This plate closes a gear chamber and carries three servo motors on its dry side. Positions are (y, z) in mm from the forearm's axis.

Motors at (−8.5, 62.1), (−37.3, −23.3) and (37.3, −23.3): pilot 40 mm, four M5 on a 54 mm square, flange 7 mm thick, sealed by an O-ring on the plate. Their shafts end 12 mm beyond the plate's dry face, level with the floor of the case's pocket.

A countershaft at (40.5, 57.9) runs in a 10 × 26 × 8 mm ball bearing, flush with the oil side and loaded with up to 0.9 kN. Its other bearing is in the cast case, and the two must stay in line.

The case has a pocket 12 mm deep, in which the plate must lie. It reaches from −79 to 95 in y, and in z from −72, where it is open, to 113. The elbow housing closes flat over the plate's rim, so nothing may stand out of the pocket there. No oil may leak to the motors. Build rate: 2,000 a year.

What matters is where four centres lie, since four gear meshes depend on them. The plate is milled from 6061-T6, and its three pilots and bearing seat are bored in one set-up.

It is 12 mm thick, to fill the pocket. That leaves nothing for scatter, and a plate that stood out would hold the elbow housing off the case, so it must be milled 0.05 to 0.1 mm thinner than drawn, off the dry side. The bearing's seat is 25.98 mm wide and 8 mm deep. Behind it a 21 mm recess, 1 mm deep, keeps the inner ring from rubbing and leaves 3 mm of metal toward the motors.

Two 5 mm dowel holes, 146 mm apart, hold the plate in line with the case's bearing. Eight M5 screws round the edge clamp it, with their heads sunk 5.5 mm into the dry side. The plate closes metal to metal on the pocket's floor, so it must go in on a film of flange sealant, all round the chamber and round these screws, to keep the oil in.

The motors' twelve M5 threads are blind. They are 8.3 mm deep, and their drilled holes end 2.1 mm short of the oil side, so no oil can creep along those screws. The outline is drawn in by 0.05 mm, so that the plate drops into the pocket.

The part in build123d (millimetres):

```python
"""Wrist motor plate. Its x and y are the robot's y and z, with the forearm's axis at (0, 115); z = 0 is the dry side and z = 12 the oil side."""

import math
from collections import namedtuple
from build123d import *

ELBOW_OFFSET = 115
SEAT = 0.01
SLIP = 0.05
LEAD_IN = 0.5
DOWEL_D = 5
DOWEL_PROUD = 5
PITCH = {3: 0.5, 4: 0.7, 5: 0.8, 6: 1, 8: 1.25, 10: 1, 12: 1, 20: 1.5}
TAP_DRILL = {3: 2.5, 4: 3.3, 5: 4.2, 6: 5, 8: 6.8, 10: 9, 12: 11, 20: 18.5}
CLEAR = {3: 3.4, 4: 4.5, 5: 5.5, 6: 6.6, 8: 9, 16: 18}
ADD = Mode.ADD
CUT = Mode.SUBTRACT


def spot(axis, u, v, w):
    """The point at w along an axis and (u, v) across it: x has (y, z), y has (x, z), z has (x, y)."""
    return Vector({"x": (w, u, v), "y": (u, w, v), "z": (u, v, w)}[axis[-1]])


def sense(side):
    return -1 if side[0] == "-" else 1


def polar(radius, angle, about=(0, 0)):
    return about[0] + radius * math.cos(math.radians(angle)), about[1] + radius * math.sin(math.radians(angle))


def grid(width, height, about=(0, 0)):
    return [(about[0] + i * width / 2, about[1] + j * height / 2) for i, j in ((1, 1), (-1, 1), (-1, -1), (1, -1))]


def rect(u0, u1, v0, v1, r=0):
    return [(u0, v0, r), (u1, v0, r), (u1, v1, r), (u0, v1, r)]


def rounded_face(points, radii):
    """A flat face through corner points, each rounded by its radius."""
    stations = []
    for k, (p, r) in enumerate(zip(points, radii)):
        back, on = (points[k - 1] - p).normalized(), (points[(k + 1) % len(points)] - p).normalized()
        half = math.radians(back.get_angle(on)) / 2
        stations.append([p + back * (r / math.tan(half)), p + (back + on).normalized() * (r / math.sin(half) - r), p + on * (r / math.tan(half))] if r else [p])
    edges = []
    for here, there in zip(stations, stations[1:] + stations[:1]):
        if len(here) == 3:
            edges.append(Edge.make_three_point_arc(*here))
        if (there[0] - here[-1]).length > 1e-6:
            edges.append(Edge.make_line(here[-1], there[0]))
    return Face(Wire(edges))


def outline(axis, w, corners):
    """A sketch across an axis, from corners (u, v) or (u, v, radius)."""
    return rounded_face([spot(axis, c[0], c[1], w) for c in corners], [c[2] if len(c) > 2 else 0 for c in corners])


def pad(axis, corners, a, b, mode=ADD):
    """Extrudes an outline from a to b."""
    return extrude(outline(axis, min(a, b), corners), abs(b - a), dir=spot(axis, 0, 0, 1), mode=mode)


def turned(axis, profile, at=(0, 0), mode=ADD):
    """Revolves (diameter, w) or (diameter, w, radius) corners."""
    half = rounded_face([spot(axis, at[0] + c[0] / 2, at[1], c[1]) for c in profile], [c[2] if len(c) > 2 else 0 for c in profile])
    return revolve(half, Axis(spot(axis, *at, 0), spot(axis, 0, 0, 1)), mode=mode)


Cut = namedtuple("Cut", "kind side at d top floor")


def bored(side, at, d, top, floor):
    """A bored or reamed seat with a lead-in."""
    return Cut("seat", side, at, d, top, floor)


def sunk(side, at, d, top, floor):
    """A flat-bottomed recess or counterbore."""
    return Cut("recess", side, at, d, top, floor)


def drilled(side, at, d, top, floor):
    return Cut("hole", side, at, d, top, floor)


def dowelled(side, at, top, depth, d=DOWEL_D):
    return Cut("dowel", side, at, d, top, top - sense(side) * depth)


def tapped(side, at, d, top, depth):
    return Cut("thread", side, at, d, top, top - sense(side) * depth)


def machine(cuts):
    """Cuts a table of seats, holes and threads into the part being built."""
    tools = []
    for kind, side, at, d, top, floor in cuts:
        if kind == "slot":
            (u0, u1), (v0, v1) = map(sorted, zip(*at))
            tools.append(pad(side, rect(u0 - d / 2, u1 + d / 2, v0 - d / 2, v1 + d / 2, d / 2), top, floor, Mode.PRIVATE))
            continue
        up = sense(side)
        wall = [(d, top), (d, floor)]
        if kind in ("seat", "dowel"):
            wall = [(d + 2 * LEAD_IN, top), (d, top - up * LEAD_IN), (d, floor)]
        if kind == "dowel":
            wall += [(d - 0.25, floor), (d - 0.25, floor - up)]
        if kind == "thread":
            wall += [(TAP_DRILL[d], floor), (TAP_DRILL[d], floor - up * 2 * PITCH[d])]
        tools += [turned(side, [(0, top), *wall, (0, wall[-1][1])], p, Mode.PRIVATE) for p in at]
    add(tools, mode=CUT)


BACKLASH = 0.03
Gear = namedtuple("Gear", "module teeth shift backlash", defaults=[0, BACKLASH])
ROLL_PINION, ROLL_WHEEL = Gear(0.8, 13, 0.3), Gear(0.8, 110, -0.3)
FOREARM_PINION, FOREARM_WHEEL = Gear(1.25, 13, 0.3), Gear(1.25, 100, -0.3)
SHAFT_PINION = Gear(1, 16, 0.3)
SHAFT_WHEEL = Gear(1, 72, -0.3)


def centres(a, b):
    return a.module * (a.teeth + b.teeth) / 2


Motor = namedtuple("Motor", "side length flange holes screw pilot shaft reach socket")
WRIST_MOTOR = Motor(70, 150, 7, 54, 5, 40, 14, 12, 8)
PLATE = 12
Ring = namedtuple("Ring", "bore outside width")
ROLL_BEARING = Ring(10, 26, 8)


def housed(bearing):
    """The N7 bore that grips an outer ring."""
    return round(bearing.outside - 2 * SEAT, 2)


CASE_Z = 43
FOREARM_AXIS = (0, ELBOW_OFFSET)
ROLL_SHAFT_ANGLE, MOTOR_ANGLES = 55, (175, 212, 328)
ROLL_SHAFT = polar(centres(FOREARM_PINION, FOREARM_WHEEL), ROLL_SHAFT_ANGLE, FOREARM_AXIS)
MOTOR_4 = polar(centres(ROLL_PINION, ROLL_WHEEL), MOTOR_ANGLES[0], ROLL_SHAFT)
MOTOR_5, MOTOR_6 = (polar(centres(SHAFT_PINION, SHAFT_WHEEL), a, FOREARM_AXIS) for a in MOTOR_ANGLES[1:])
PLATE_4 = [(-56, CASE_Z + 0.5, 6), (56, CASE_Z + 0.5, 6), (88, 76, 11), (88, 140, 20), (95, 160, 11), (95, 192, 11), (66, 228, 11), (-38, 228, 11), (-52, 190, 20), (-79, 160, 11), (-79, 70, 11)]
PLATE_4_HOLES = [(-70, 146), (-30, 220), (8, 221), (80, 131), (79, 84), (33, 51), (-33, 51), (-71, 90)]
PLATE_4_DOWELS = [(-52, 172), (78, 106)]  # keep the two bearings of the roll countershaft in line
WRIST_MOTORS = [MOTOR_4, MOTOR_5, MOTOR_6]
WRIST_PLATE_CUTS = [
    bored("+z", WRIST_MOTORS, WRIST_MOTOR.pilot, PLATE, -0.5),
    bored("+z", [ROLL_SHAFT], housed(ROLL_BEARING), PLATE, PLATE - ROLL_BEARING.width),
    sunk("+z", [ROLL_SHAFT], 21, PLATE - ROLL_BEARING.width, PLATE - ROLL_BEARING.width - 1),
    dowelled("+z", PLATE_4_DOWELS, PLATE, DOWEL_PROUD + 0.5),
    tapped("-z", [p for at in WRIST_MOTORS for p in grid(WRIST_MOTOR.holes, WRIST_MOTOR.holes, at)], 5, 0, 8.3),  # blind, as oil lies behind
    drilled("+z", PLATE_4_HOLES, CLEAR[5], PLATE, -1),
    sunk("-z", PLATE_4_HOLES, 9.5, 0, 5.5),
]

with BuildPart() as plate:
    extrude(Face(outline("z", 0, PLATE_4).outer_wire().offset_2d(-SLIP)), PLATE, dir=(0, 0, 1))
    machine(WRIST_PLATE_CUTS)

result = plate.part
```
